A 50 W pump motor hangs under the lid of a sealed underwater robot. One part must hold it and lead its heat away. The datum is the motor's axis and the lower face of the lid's posts; mm.

- Four posts at (±27, ±26), with pilots for 4.2 screws.
- Motor below: 42 across, pilot 22 x 2, four M3 threads on a 32 circle, on the axes.
- It weighs 0.45 kg; magnets pull its shaft upward with 40 N.
- It loses up to 20 W. The air inside is still.
- Two heat blocks at (39, ±68.5), each 62 x 46 with M4 threads 18 either side of its middle along x, pass the heat to the ceiling. With their soft pads they are 12.5 high in a gap of 12, and must stay pressed up.
- Room: y ±99 for x from 0 to 77; y ±37 where x is negative. Not free: x 46 to 76 within y ±40, where a sensor or its board is screwed to the lid at the plate's level.
- 3,000 a year.

Holding the motor is easy; the heat decides the shape. A flat plate of 5052 aluminium, 3 thick, does both jobs. It is laser cut, which needs no tool at 3,000 a year.

The middle, 75.5 x 65, screws to the four posts. From it an arm 34 wide runs each way to a wing the size of a heat block. The arms start at x 8, where the lid's chamber is wide enough. Each carries about 10 W, and the 13 mm neck between middle and wing costs 10 x 0.013/(138 x 0.034 x 0.003) = 9 K.

The wings have no posts of their own. They bend a little when the plate is screwed up, and so press the blocks and pads against the ceiling.

A 22.2 hole centres the motor's pilot. All corners are rounded by 8.

The model, in OpenSCAD:

```openscad
// Turbine plate. Carries the motor; its wings lead the motor's heat to the blocks, and spring them up against the lid.
// z = 0 is its underside, where the motor bears; the posts' lower face is at z = 3.

$fn = 96;

CLEAR = 4.5;
HEAT_PAD = [62, 46];
TURBINE_PILOT = 22;
TURBINE_PCD = 32;
PLATE_T = 3;
PLATE_SCREW = [27, 26];
PLATE_ARM = [8, 42];
BLOCK_AT = [39, 68.5];
BLOCK_CORNER = 8;
BLOCK_SCREW_X = 18;

eps = 0.01;

module fours(x, y) {
    for (sx = [1, -1], sy = [1, -1])
        translate([sx * x, sy * y]) children();
}

module polar(r, count, start = 0) {
    for (k = [0 : count - 1])
        rotate(start + 360 * k / count) translate([r, 0]) children();
}

module turbine_screws() {
    polar(TURBINE_PCD / 2, 4) children();
}

module block_spots() {
    for (y = [1, -1])
        translate([BLOCK_AT[0], y * BLOCK_AT[1]]) children();
}

module block_screws() {
    block_spots()
        for (way = [1, -1])
            translate([way * BLOCK_SCREW_X, 0]) children();
}

// Rounds outer and inner corners alike.
module round_corners(r) {
    offset(r = r) offset(delta = -r)
        offset(r = -r) offset(delta = r)
            children();
}

module outline() {
    round_corners(BLOCK_CORNER) {
        square([2 * PLATE_SCREW[0] + 13, 2 * PLATE_SCREW[1] + 13], center = true);
        translate([PLATE_ARM[0], -BLOCK_AT[1]])
            square([PLATE_ARM[1] - PLATE_ARM[0], 2 * BLOCK_AT[1]]);
        block_spots() square(HEAT_PAD, center = true);
    }
}

module hole(d) {
    translate([0, 0, -eps]) cylinder(d = d, h = PLATE_T + 2 * eps);
}

module plate() {
    difference() {
        linear_extrude(PLATE_T) outline();
        hole(TURBINE_PILOT + 0.2);
        turbine_screws() hole(3.4);
        fours(PLATE_SCREW[0], PLATE_SCREW[1]) hole(CLEAR);
        block_screws() hole(CLEAR);
    }
}

plate();
```
